Left wall of the robot's column, 3,000 a year: carries two sliding doors' guides and drives. Coordinates (y,z): y rearward from the column's middle, z up from the ground. Outer face 175.5 from centre.

- Floor, z 249: M6 y −88/37, 160 out; M5 y ±165, 156 out. Sensor beams cross beyond y ±175.
- Top plate, z 950: M4 y −165/0/165, 160 out.
- Rails, M3: y −80, z 390/490/590/690; y −150, z 320/420/520/620.
- Shafts: (−20,632), (−115,632). Motor, M3: (−38,624), (−28,650), (0,625). Bearing, pressed-in M4 studs: (−115±18.5,632).
- Idlers, M5: y −20/−115, z 282±3.
- Limit switches, M3 and 3 mm pin, one 10 above the other, midway at (−65,377/703), ±2. Leads, in grommets 12 wide and 30 high: (−61/−20,585).
- Shelves, M4: (−177,305), (25,302), (120,300); again 375 higher. Back plate, M4: (163,350/615/880).
- Sensors, M3: (−182,357/507/724.5/874.5), (±156,270), (±138,277). Guard posts, M3, pressed in: (−149,283/730/905).
- Cover hooks, neck 6, head 12, sliding 8 forward: (182,305/560/900), (−75,288), (10,575), (−112,732), (−115,890).

Two carriages 60 apart push and pull 412 N along y.

Nearly everything here is a hole in one flat wall, so I laser cut it from 2 mm DC01 sheet. All rails, shafts and hooks then take their positions from one cut. Powder coating protects it.

Flanges bent inward at foot and top, reaching to 150 mm from the centre, take the floor and top plate screws. The foot stops at y ±174, before the sensor beams.

The screws of the rails and the top plate go into self-clinching nuts in the sheet, since 2 mm holds too little thread. The carriages' 412 N then goes through the rail screws into the sheet in its own plane, where it is stiff.

Idler holes are slots of 11.5 × 5.5 mm, so belts are tensioned by sliding. The limit switches also stand in slots.

The cover hooks enter 14.4 mm holes and slide forward. The slots at (182,560) and (10,575) are 6.4 mm wide and locate the cover; the rest are 8.4 mm, for its growth with heat. Three large windows save weight.

CAD program (CadQuery, mm):

```python
"""Left frame; x and y from the column's middle, z = 0 under its foot, 249 above the ground."""

import math
import cadquery as cq


def tan(degrees):
    return math.tan(math.radians(degrees))


SIDES = (1, -1)  # right, left
WALL = 3
CLEAR = {3: 3.4, 4: 4.5, 5: 5.5, 6: 6.6, 8: 9}  # clearance holes
CLINCH = {3: (4.2, 6.3, 1.5), 4: (5.4, 7.9, 2), 5: (6.4, 8.7, 2)}  # self-clinching nuts: shank, body, height
NUT_HOLE = {size: nut[0] for size, nut in CLINCH.items()}
COLUMN_L = 490
BEZEL_INSET = 23
PANEL_SCREWS = [(182, 305), (182, 560), (182, 900), (-75, 288), (10, 575), (-112, 732), (-115, 890)]  # shoulder screws
HOOK_SLIDE, HOOK_NECK, HOOK_HEAD = 8, (6, 2.3), (12, 2.5)  # they slide forward in the side frames' keyholes
DATUM_SCREWS, DATUM_PLAY, PANEL_PLAY = [PANEL_SCREWS[1], PANEL_SCREWS[4]], 0.4, 2.4
SHEET_T = 2
CORNERS = [(s, t) for t in (-1, 1) for s in SIDES]
PILLAR_X = 160
PILLAR_Y = (-88, 37)
PILLARS = [(s * PILLAR_X, y) for s in SIDES for y in PILLAR_Y]
STANDOFF_D = 4.2
LEAD_WAY = (30, 12)
FRAME_Z = 249
FRAME_TOP = 950
FRAME_X, FRAME_Y, FRAME_FLANGE_X = 175.5, (-190, 200), 150  # outer face
FRAME_IN = FRAME_X - SHEET_T
FOOT_SCREWS, FOOT_HALF_L = [(s * 156, t * 165) for s in SIDES for t in SIDES], 174
CLIFF, CLIFF_HOLES, CLIFF_Y, CLIFF_Z, CLIFF_TILT = (32, 20, 11), [(-6, 5), (-26, 5)], 160, 263, 22
CLIFF_X = FRAME_IN - CLIFF[2] / 2
TOP_SCREWS = [(s * PILLAR_X, y) for s in SIDES for y in (-165, 0, 165)]
MOUTH_Y = BEZEL_INSET + WALL - COLUMN_L / 2
BAYS = {"lower": (294, 270), "upper": (669, 255)}  # shelf height at the mouth, clear height
BAY_FALL = 1  # the floors fall toward the back, so that what rolls stays in
SHELF_SCREWS, SHELF_SCREW_Z = (42, 244, 339), 12  # from the mouth, above the shelf
CURTAIN_Y = -182
CURTAIN_SCREWS = (-75, 75)
GUARD_Y = -149
GUARD_SCREW_Z = (283, 730, 905)
BACK_SCREW_Y = 163
BACK_SCREW_Z = (350, 615, 880)
RAIL_SCREWS = (-150, -50, 50, 150)
CARRIAGE_STEEL = 29.9
MOTOR_Z = 632
IDLER_Z = 282
SLEEVE_D = 12
UNIT_PITCH = 37
MOTOR_HOLES, MOTOR_TILT = [(-14, 14), (-14, -14), (21, 0)], 20  # it leans down toward the rear
DOORS = {
    "upper": dict(travel=260, rail_y=-80, belt_y=-20, carriage_z=(640, 700), side=-1, sensors=1, way=-1),
    "lower": dict(travel=280, rail_y=-150, belt_y=-115, carriage_z=(330,), side=1, sensors=-1, way=1),
}
SENSOR_HOLE = 7
SENSOR_PIN = -3
SENSOR_FACE = -7
SENSOR_TRIP, SENSOR_ADJUST = 3, 2  # a carriage's steel block trips it so far before the stopper; it is set by so much either way, in a slot
for door in DOORS.values():
    reach = [z + door["way"] * moved for z in door["carriage_z"] for moved in (0, door["travel"])]
    ends = {-1: min(reach), 1: max(reach)}
    door["rail_screws"] = [(door["rail_y"], sum(ends.values()) / 2 + z) for z in RAIL_SCREWS]
    door["sensor_y"] = door["rail_y"] + door["sensors"] * 15  # 1 from the carriage
    door["sensor_z"] = {end: z + end * (CARRIAGE_STEEL / 2 - SENSOR_TRIP + SENSOR_FACE) for end, z in ends.items()}
    door["lead_y"] = door["sensor_y"] + door["sensors"] * 4
LEAD_Z = 585


def rounded(plane, width, height, radius, centre, depth):
    return plane.center(*centre).rect(width, height).extrude(depth).edges("|X").fillet(radius)


def slots(plane, centres, length, width, depth, angle=0):
    return plane.pushPoints(centres).slot2D(length, width, angle).extrude(depth)


def holes(plane, centres, d, depth):
    return plane.pushPoints(centres).circle(d / 2).extrude(depth)


def level(z):
    return cq.Workplane("XY", origin=(0, 0, z))


def shifted(points, dx=0, dy=0):
    return [(x + dx, y + dy) for x, y in points]


def shelf_place(bay):
    return cq.Location((0, MOUTH_Y, BAYS[bay][0]), (1, 0, 0), -BAY_FALL)


def liner_middle(bay):
    """Its height at the mouth."""
    return BAYS[bay][0] + WALL + BAYS[bay][1] / 2


SHELF_HOLES = [(shelf_place(bay) * cq.Location((0, y, SHELF_SCREW_Z))).toTuple()[0][1:] for bay in BAYS for y in SHELF_SCREWS]
CLIFFS = [cq.Plane((s * CLIFF_X, t * CLIFF_Y, CLIFF_Z), (0, t, -tan(CLIFF_TILT)), (t, 0, 0)) for s, t in CORNERS]
CLIFF_SCREWS = [cliff.toWorldCoords(hole).toTuple()[1:] for cliff in CLIFFS[::2] for hole in CLIFF_HOLES]


def motor_place(door, x):
    """On a door's cross shaft at its motor's side; x along the motor."""
    return cq.Plane((door["side"] * x, door["belt_y"], MOTOR_Z), (0, 1, -tan(MOTOR_TILT)), (door["side"], 0, 0))


def unit_studs(door):
    return [(door["belt_y"] + s * UNIT_PITCH / 2, MOTOR_Z) for s in SIDES]


def side_frame(side):
    """A side of the column, as on the right; it carries a rail and a belt of each door, the motor of one and the bearing of the other."""
    t, height = SHEET_T, FRAME_TOP - FRAME_Z
    width, length = FRAME_X - FRAME_FLANGE_X, FRAME_Y[1] - FRAME_Y[0]
    web = cq.Workplane(cq.Plane((FRAME_IN, 0, -FRAME_Z), (0, 1, 0), (1, 0, 0)))
    door, other = sorted(DOORS.values(), key=lambda door: door["side"] != side)

    # The bent sheet
    inside = (
        cq.Workplane("XY")
        .box(width - t, length, height - 2 * t, centered=False)
        .edges(">X and |Y")
        .fillet(t)
        .translate((FRAME_FLANGE_X, FRAME_Y[0], t))
    )
    part = (
        cq.Workplane("XY")
        .box(width, length, height, centered=False)
        .edges(">X and |Y")
        .fillet(2 * t)
        .translate((FRAME_FLANGE_X, FRAME_Y[0], 0))
        .cut(inside)
    )
    for end in SIDES:  # the foot ends short of the cliff sensors' beams
        part = part.cut(cq.Workplane("XY").box(60, 40, 5 * t).translate((FRAME_X, end * (FOOT_HALF_L + 20), 0)))
    for centre, size in (((55, 440), (180, 230)), ((55, 815), (180, 220)), ((-105, 810), (100, 120))):
        part = part.cut(rounded(web, *size, 20, centre, t))
    part = part.cut(holes(web, door["rail_screws"] + other["rail_screws"], NUT_HOLE[3], t))
    sensors = [(door["sensor_y"], z - end * (SENSOR_HOLE + SENSOR_PIN) / 2) for end, z in door["sensor_z"].items()]
    part = part.cut(slots(web, sensors, SENSOR_HOLE - SENSOR_PIN + 2 * SENSOR_ADJUST + 3.2, 3.2, t, 90))
    part = part.cut(slots(web, [(door[y], LEAD_Z) for y in ("lead_y", "belt_y")], *LEAD_WAY, t, 90))
    part = part.cut(holes(web, [(each["belt_y"], MOTOR_Z) for each in DOORS.values()], SLEEVE_D, t))
    motor_screws = [motor_place(door, 0).toWorldCoords(hole).toTuple()[1:] for hole in MOTOR_HOLES]
    part = part.cut(holes(web, motor_screws, CLEAR[3], t))
    part = part.cut(holes(web, unit_studs(other), 4, t))
    # The idlers slide to tension the belts
    part = part.cut(slots(web, [(each["belt_y"], IDLER_Z) for each in DOORS.values()], 11.5, CLEAR[5], t, 90))
    part = part.cut(holes(web, SHELF_HOLES + [(BACK_SCREW_Y, z) for z in BACK_SCREW_Z], CLEAR[4], t))
    curtain_screws = [(CURTAIN_Y, liner_middle(bay) + z) for bay in BAYS for z in CURTAIN_SCREWS]
    part = part.cut(holes(web, curtain_screws + CLIFF_SCREWS, CLEAR[3], t))
    part = part.cut(holes(web, [(GUARD_Y, z) for z in GUARD_SCREW_Z], STANDOFF_D, t))
    # Keyholes for the side panel
    for screw in PANEL_SCREWS:
        neck = HOOK_NECK[0] + (DATUM_PLAY if screw in DATUM_SCREWS else PANEL_PLAY)
        part = part.cut(slots(web, shifted([screw], HOOK_SLIDE / 2), HOOK_SLIDE + HOOK_NECK[0] + PANEL_PLAY, neck, t))
    part = part.cut(holes(web, shifted(PANEL_SCREWS, HOOK_SLIDE), HOOK_HEAD[0] + PANEL_PLAY, t))
    part = part.cut(holes(level(0), PILLARS[:2], CLEAR[6], t))
    part = part.cut(holes(level(0), FOOT_SCREWS[:2], CLEAR[5], t))
    part = part.cut(holes(level(height - t), TOP_SCREWS[:3], NUT_HOLE[4], t))
    return part


result = side_frame(-1).mirror("YZ")
```
